Turns a rover's camera head, and lets the head's leads pass through its middle. Heights are below the underside of the turntable disc, to which it is fixed.

Mating parts:
- disc, 6 mm thick, bore 36 mm, four M4 threads on a 56 mm circle
- neck on top of the disc, with a recess 36 mm wide and 4 mm deep, to be centred by this part too
- pinion: module 1, 20°, 24 teeth, axis 48 mm away, teeth from 3.4 to 10.4 mm down
- slip ring below: its screw heads reach up to 10.2 mm down, within 41 mm diameter
- rubber coupling ring, made to be pushed down a 24 mm bore
- fixed plate at 15 mm down; no screw may touch it

Torque: 3 N m at stall, before losses. 12 pieces a year.

The centre distance gives 72 teeth. At 3 N m the tooth force is 3 / 0.036 = 83 N, light for 7 mm of 6061-T6. The blank is turned in one piece with its hub and pilot, which keeps teeth, bore and pilot on one axis; then it is hobbed and drilled.

A 66 mm hub, 3.5 mm high, drops the teeth to 3.5 to 10.5 mm below the disc, level with the pinion. The pilot is 35.96 mm and 9 mm long. It fills the disc's 6 mm and enters the neck by 3 mm, so one diameter centres all three parts.

The slip ring's screws would reach 0.3 mm above the gear's lower face. A recess 46 mm wide and 2.5 mm deep gives them 2.2 mm of air. Four M4 button heads sit just outside it, 2.3 mm above the fixed plate. The 24 mm bore has 1 mm chamfers that lead the rubber ring in.

The model, in build123d:

```python
"""Pan gear. z = 0 is its lower face and z points up; the disc's underside is at z = 10.5."""

import math
from build123d import *

CLEAR = {3: 3.4, 4: 4.5, 5: 5.5, 6: 6.6}  # ISO 273 clearance holes
MODULE = 1
BACKLASH = 0.08
PAN_TEETH = 72
PAN_GEAR_W, PAN_GEAR_HUB_D, PAN_GEAR_H, PAN_GEAR_PILOT_L, PAN_GEAR_PCD, PAN_GEAR_RECESS = 7, 66, 10.5, 9, 56, (46, 2.5)
PILOT_D = 36
PILOT_PLAY = 0.04
CABLE_BORE = 24
SIDES = (-1, 1)
LOW = (Align.CENTER, Align.CENTER, Align.MIN)


def polar(r, angle):
    return Vector(r, 0).rotate(Axis.Z, angle)


def outline(corners):
    """A polygon whose corners (u, v, radius) are rounded where a radius is given."""
    with BuildSketch() as shape:
        with BuildLine():
            Polyline(*[tuple(c)[:2] for c in corners], close=True)
        make_face()
        for c in corners:
            if isinstance(c, tuple) and len(c) == 3:
                fillet(shape.vertices().sort_by_distance((c[0], c[1], 0))[0], c[2])
    return shape.sketch


def turned(corners):
    """Half the section (radius, z) of a round piece, standing in the XZ plane."""
    return Plane.XZ * outline(corners)


def gear_section(teeth):
    """Involute spur teeth, 20 degrees; a tooth points along +x."""
    pitch_r, pressure = MODULE * teeth / 2, math.radians(20)
    base, root, tip = pitch_r * math.cos(pressure), pitch_r - 1.25 * MODULE, pitch_r + MODULE
    involute = lambda a: math.tan(a) - a
    half = lambda r: math.degrees((math.pi * MODULE / 2 - BACKLASH) / (2 * pitch_r) + involute(pressure) - involute(math.acos(min(1, base / r))))
    start = max(base, root)
    with BuildSketch() as section:
        with BuildLine():
            for k in range(teeth):
                at = k * 360 / teeth
                for side in SIDES:
                    ThreePointArc(*[polar(r, at + side * half(r)) for r in (start, (start + tip) / 2, tip)])
                    if root < start:
                        Line(polar(root, at + side * half(root)), polar(start, at + side * half(start)))
                ThreePointArc(*[polar(tip, at + side * half(tip)) for side in (-1, 0, 1)])
                Line(polar(root, at + half(root)), polar(root, at + 360 / teeth - half(root)))
        make_face()
    return section.sketch


def ring_of(pcd, count, start=0, centre=(0, 0)):
    return [tuple(Vector(centre) + polar(pcd / 2, start + k * 360 / count))[:2] for k in range(count)]


GEAR_SCREWS = ring_of(PAN_GEAR_PCD, 4)

teeth, pilot, top = gear_section(PAN_TEETH), (PILOT_D - PILOT_PLAY) / 2, PAN_GEAR_H + PAN_GEAR_PILOT_L
hub = turned([(0, PAN_GEAR_W), (PAN_GEAR_HUB_D / 2, PAN_GEAR_W), (PAN_GEAR_HUB_D / 2, PAN_GEAR_H), (pilot, PAN_GEAR_H), (pilot, top - 0.5), (pilot - 0.5, top), (0, top)])
with BuildPart() as gear:
    extrude(teeth, amount=PAN_GEAR_W, dir=(0, 0, 1))
    revolve(hub, Axis.Z)
    Cylinder(PAN_GEAR_RECESS[0] / 2, PAN_GEAR_RECESS[1], align=LOW, mode=Mode.SUBTRACT)  # room for the slip ring's screws
    Hole(CABLE_BORE / 2)
    chamfer([e for e in gear.edges().filter_by(GeomType.CIRCLE) if abs(e.radius - CABLE_BORE / 2) < 0.01], 1)
    with Locations(*GEAR_SCREWS):
        Hole(CLEAR[4] / 2)

result = gear.part
```
